One small port in the lid of a sterile culture vessel is not in use and has to be closed so that nothing can grow in a gap.

- Lid: 16 mm thick, polished 316 steel. The port is a plain 10 mm hole with a 0.4 mm lead-in at the underside, which is the culture side and the datum.
- Stocked parts to be used: an EPDM O-ring 8.5 x 1 and a thin M10 x 1 nut, 14 mm across flats and 5 mm thick.
- The nearest port is 29 mm away, centre to centre.
- Pressure from below: 0.5 bar, about 4 N on the hole.
- Steam at 121 °C, culture media, detergent, ethanol.
- 300 a year; the user may remove it to fit something else.

The plug enters from the culture side, so pressure pushes its collar against the lid. It is turned in one piece from 316, the lid's own steel, and passivated.

The collar is 13 mm in diameter and 3 mm thick. Above it a 9.95 mm shank fills the hole. The O-ring groove has an 8.5 mm root and is 1.5 mm wide, centred 3.15 mm above the lid's underside: past the lead-in but near the culture, to keep the wetted gap short. The ring is squeezed (1 − 0.75) / 1 = 25% and fills 70% of its room.

The M10 x 1 thread starts 1 mm below the lid's top, so the nut can draw up fully, and ends 1 mm above the nut. A 2 mm relief below it lets the threading tool run out and keeps the thread away from the seal.

The model, in build123d:

```python
"""Blind plug."""

from build123d import *

LID_T = 16
SMALL_D = 10  # the port's hole, and the plug's thread
COLLAR_D, COLLAR_T, PLAY = 13, 3, 0.05
SMALL_RING = 8.5
SMALL_RING_Z = 3.15
SMALL_GROOVE = 1.5
NUT_T = 5
STUD_TOP = LID_T + NUT_T + 1


def turned(*points, mode=Mode.ADD):
    """Revolves an outline of (diameter, z) points about the z axis."""
    corners = [(d / 2, 0, z) for d, z in dict.fromkeys(points)]
    revolve(Face(Wire.make_polygon(corners)), Axis.Z, mode=mode)


def step(d, z0, z1, low=0, high=0):
    """A diameter from z0 to z1, with chamfers at its low and high end."""
    turned((0, z0), (d - 2 * low, z0), (d, z0 + low), (d, z1 - high), (d - 2 * high, z1), (0, z1))


def groove(root, z0, z1):
    turned((root, z0), (2 * root, z0), (2 * root, z1), (root, z1), mode=Mode.SUBTRACT)


def small_adapter(top):
    """Collar, sealed shank and M10 x 1 thread; it enters the lid from below."""
    step(COLLAR_D, -COLLAR_T, 0, low=0.4)
    step(SMALL_D - PLAY, 0, LID_T - 1)
    step(SMALL_D, LID_T - 1, top, high=0.6)
    groove(SMALL_RING, SMALL_RING_Z - SMALL_GROOVE / 2, SMALL_RING_Z + SMALL_GROOVE / 2)
    groove(8.6, LID_T - 3, LID_T - 1)


with BuildPart() as plug:
    small_adapter(STUD_TOP)

result = plug.part
```
